We need the pivot that joins one ear of a universal joint to its cross. The joint carries a leg of a motion platform. Measure along the pivot's axis from the joint's centre.

The ear runs from 32.6 to 51 mm and has a 25 H7 bore, open to the outside. The cross holds a closed needle cup for a 20 mm shaft, with its mouth at 31 mm and its inner floor at 17.7 mm. A thrust washer, bore 20.2 mm, fills 31 to 32.5 mm. An M4 set screw enters the ear from the side at 42 mm and must keep the pivot from creeping out.

The leg's 12.8 kN peak is shared by two pivots, so 6.4 kN acts across each while the joint swings up to 45° either way. Cups are changed in service, and only the outer end can be reached. 240 a year.

Needle rollers run straight on the pivot, so its surface must be as hard as a bearing ring. I turn it from 100Cr6, induction-harden the journal and grind journal and seat.

The journal is 19.99 mm and enters the cup by 12.5 mm. Its tip stays 0.8 mm off the cup's floor, so thrust goes to the washer. The load's centre lies 8.25 mm from the journal's root: 6,400 × 8.25 / 785 = 67 MPa.

The seat is 25.04 mm, a press fit in the ear, and ends 0.5 mm short of the washer. A groove 4.15 mm wide, with a 22 mm root, takes the set screw at 42 mm. A 38 mm head stops the pin at the right depth. Since a pressed pin can't be pushed out from a closed cup, the head has an M8 thread for a puller.

The model, in CadQuery:

```python
"""Pin."""

import cadquery as cq

CROSS_W = 64
WASHER_T = 1.5
WASHER_SINK = 1
END_FLOAT = 0.1
CUP_MOUTH = CROSS_W / 2 - WASHER_SINK
EAR_IN = CUP_MOUTH + WASHER_T + END_FLOAT
EAR_OUT = 51
PIN_SEAT, PIN_D, PIN_HEAD, PIN_HEAD_T = 25, 20, 38, 4  # seat and journal
CUP_L = 16
CUP_FLOOR = 2.7
TIP_GAP = 0.8
KEEPER_X = 42
KEEPER_GROOVE = 4.15
KEEPER_ROOT = 22
PRESS = 0.04
DRAW_THREAD = 8
PITCH = {3: 0.5, 4: 0.7, 5: 0.8, 6: 1, 8: 1.25, 10: 1.5, 12: 1.75, 16: 2}  # ISO metric coarse
CORE = {3: 2.5, 4: 3.3, 5: 4.2, 6: 5, 8: 6.8, 10: 8.5, 12: 10.2}


def blind_taps(body, d, depth):
    """Blind threads, drilled three pitches deeper."""
    return (
        body.faces(">Z").workplane().hole(d, depth)
        .faces(">Z").workplane().hole(CORE[d], depth + round(3 * PITCH[d]))
    )


def turned(profile):
    """A body of revolution about z from (diameter, z) points."""
    return (
        cq.Workplane("XZ")
        .polyline([(d / 2, z) for d, z in profile])
        .close()
        .revolve(360, (0, 0, 0), (0, 1, 0))
    )


PIN_SEAT_L, PIN_L = EAR_OUT - EAR_IN - 0.4, EAR_OUT - CUP_MOUTH + CUP_L - CUP_FLOOR - TIP_GAP
PIN_GROOVE = [KEEPER_X - EAR_OUT + side * KEEPER_GROOVE / 2 for side in (1, -1)]


def make_pin():
    """Pressed into an ear and locked there by a set screw in its groove; its ground journal runs in a needle cup.
    z = 0 is the head's underside, on the ear's outer face 51 from the joint's centre; +z points outward, away from the centre."""
    seat, journal = PIN_SEAT + PRESS, PIN_D - 0.01
    body = turned([
        (0, PIN_HEAD_T), (PIN_HEAD - 4, PIN_HEAD_T), (PIN_HEAD, PIN_HEAD_T - 2), (PIN_HEAD, 0),
        (seat, 0), (seat, PIN_GROOVE[0]), (KEEPER_ROOT, PIN_GROOVE[0]),
        (KEEPER_ROOT, PIN_GROOVE[1]), (seat, PIN_GROOVE[1]), (seat, 1 - PIN_SEAT_L), (seat - 1, -PIN_SEAT_L),
        (journal, -PIN_SEAT_L), (journal, 1 - PIN_L), (journal - 1, -PIN_L), (0, -PIN_L),
    ])
    return blind_taps(body, DRAW_THREAD, 12)


result = make_pin()
```
